In a guidewire feeder, this swinging carrier holds the idle roller's 6 mm shaft in two flanged bearings (15 mm outside, 5 mm wide, flange 17 x 1.2 mm) and presses the roller up against the wire. It swings between two walls 52 mm apart, with a 0.7 mm wave washer at one end, on a 6 mm pin 18 mm behind the shaft axis and level with it; a 9 mm spring pushes up with 14 N, 18 mm in front of the axis and 9 mm inside the roller-side wall, its top 3 mm below the axis, and an M3 release bolt hangs there too. The wire loads the roller with 25 N up to 23 mm outside that wall's inner face, the shaft moves 1.3 mm up and 1.8 mm down, a fixed web 27 mm behind the axis is there for an adjustable stop against thin wires, and everything must stay within 13 mm below and 16 mm above the axis; three a year.

The outboard load makes bearing spacing the first question. I put the two bearings in 4 mm arms as far apart as the walls allow, 45.6 mm between their middles. The near one then carries about 40 N. The flanges clear the walls by 0.6 and 0.8 mm.

At three a year I print it in PETG and ream the bores: 14.97 mm to press the bearings in, 6.03 mm to run on the pin. A spine 12 mm deep and 20 mm high joins the arms round the pin. At 51.3 mm long, it fills the space between the walls with the wave washer.

The near arm runs on into a toe, 5 mm thick, over the spring. A threaded insert there sits against a shoulder, so the release bolt cannot pull it through.

The stop is an M3 screw through a boss on the spine, 9 mm above the pin. One turn, 0.5 mm, against the web lowers the shaft by 0.5 x 18 / 9 = 1 mm.

The part in FreeCAD (millimetres):

```python
"""Idler rocker. The idler's axis is the x axis, with the roller toward +x, the pin toward +y and z up; the roller-side wall's inner face lies at x = 23. Two arms on a spine carry its bearings; the near one runs on into the toe."""

import FreeCAD as App
import Part
from FreeCAD import Vector

CLEAR_M3 = 3.4
INSERT_D, INSERT_L = 4, 4  # heat-set insert M3
EDGE = 0.3  # broken edges and lead-ins
SHAFT_D = 6
CARRIAGE, CARRIAGE_FAR = 60, -33
CARRIAGE_NEAR = CARRIAGE_FAR + CARRIAGE
IDLER_WALL = 4
IDLER_RISE = 18
IDLER_BEARING = (15, 5, 17, 1.2, 8.4)
IDLER_SEAT = IDLER_BEARING[0] - 0.03  # a press fit
SLEEVE_L = 6
WAVE_T = 0.7
PIVOT_Y, PIVOT_PLAY, ARM_T, ARM_R, SPINE_T = 18, 0.03, 4, 10, 12
FLANGE_GAP = 0.6  # the far bearing's flange swings past the printed wall
TOE_AT = (14, -18)
TOE_R = 5
TOE_Z = 15
TOE_T = 5
GAP_X = 11
GAP_Z = 9
GAP_BOSS = 8
ARM_FAR, ARM_NEAR = CARRIAGE_FAR + IDLER_WALL + IDLER_BEARING[3] + FLANGE_GAP, CARRIAGE_NEAR - SLEEVE_L  # the rocker's outer faces
X = Vector(1, 0, 0)
Y = Vector(0, 1, 0)
Z = Vector(0, 0, 1)


def counterbore(at, direction, depth):
    hole = Part.makeCylinder(CLEAR_M3 / 2, depth, at, direction)
    return hole.fuse(Part.makeCylinder(INSERT_D / 2, INSERT_L, at, direction))


inner, toe_z = ARM_NEAR - ARM_T, TOE_Z - IDLER_RISE
left, front, back = TOE_AT[0] - TOE_R, TOE_AT[1] - TOE_R, TOE_AT[1] + TOE_R / 2

arms = []
for x in (ARM_FAR, inner):
    bottom, top = Vector(x, 0, -ARM_R), Vector(x, 0, ARM_R)
    nose = Part.Arc(top, Vector(x, -ARM_R, 0), bottom).toShape()
    sides = Part.makePolygon([bottom, Vector(x, PIVOT_Y, -ARM_R), Vector(x, PIVOT_Y, ARM_R), top])
    arms.append(Part.Face(Part.Wire([nose] + sides.Edges)).extrude(X * ARM_T))

# a wave washer holds the spine against the near wall
spine = Part.makeBox(CARRIAGE - 2 * IDLER_WALL - WAVE_T, SPINE_T, 2 * ARM_R,
                     Vector(CARRIAGE_FAR + IDLER_WALL + WAVE_T, PIVOT_Y - SPINE_T / 2, -ARM_R))
spine_back = PIVOT_Y + SPINE_T / 2
spine = spine.makeChamfer(1, [e for e in spine.Edges
                              if e.BoundBox.XLength > SPINE_T * 2 and abs(e.CenterOfMass.y - spine_back) < 0.01])

outline = [(ARM_NEAR, 0), (inner, 0), (inner, back + inner - left), (left, back), (left, front), (ARM_NEAR, front), (ARM_NEAR, 0)]
toe = Part.Face(Part.makePolygon([Vector(x, y, toe_z) for x, y in outline])).extrude(Z * TOE_T)

rocker = spine.multiFuse(arms + [toe]).removeSplitter()

# seats of two F696 bearings
rocker = rocker.cut(Part.makeCylinder(IDLER_SEAT / 2, CARRIAGE, Vector(CARRIAGE_FAR, 0, 0), X))
rocker = rocker.cut(Part.makeCylinder((SHAFT_D + PIVOT_PLAY) / 2, CARRIAGE, Vector(CARRIAGE_FAR, PIVOT_Y, 0), X))
rocker = rocker.removeSplitter()
mouths = [e for e in rocker.Edges if isinstance(e.Curve, Part.Circle) and e.Curve.Radius < ARM_R - 1]
rocker = rocker.makeChamfer(EDGE, [e for e in mouths if not ARM_FAR + 1 < e.Curve.Center.x < ARM_NEAR - 1])

# the eye bolt draws its insert onto a shoulder
rocker = rocker.cut(counterbore(Vector(*TOE_AT, toe_z + TOE_T), -Z, TOE_T))

boss = Part.makeBox(GAP_BOSS, SPINE_T, GAP_BOSS,
                    Vector(GAP_X - GAP_BOSS / 2, PIVOT_Y - SPINE_T / 2, GAP_Z - GAP_BOSS / 2))
rocker = rocker.fuse(boss).removeSplitter()
# the gap screw presses its insert onto a shoulder
rocker = rocker.cut(counterbore(Vector(GAP_X, spine_back, GAP_Z), -Y, SPINE_T))

result = rocker
Part.show(result)
```
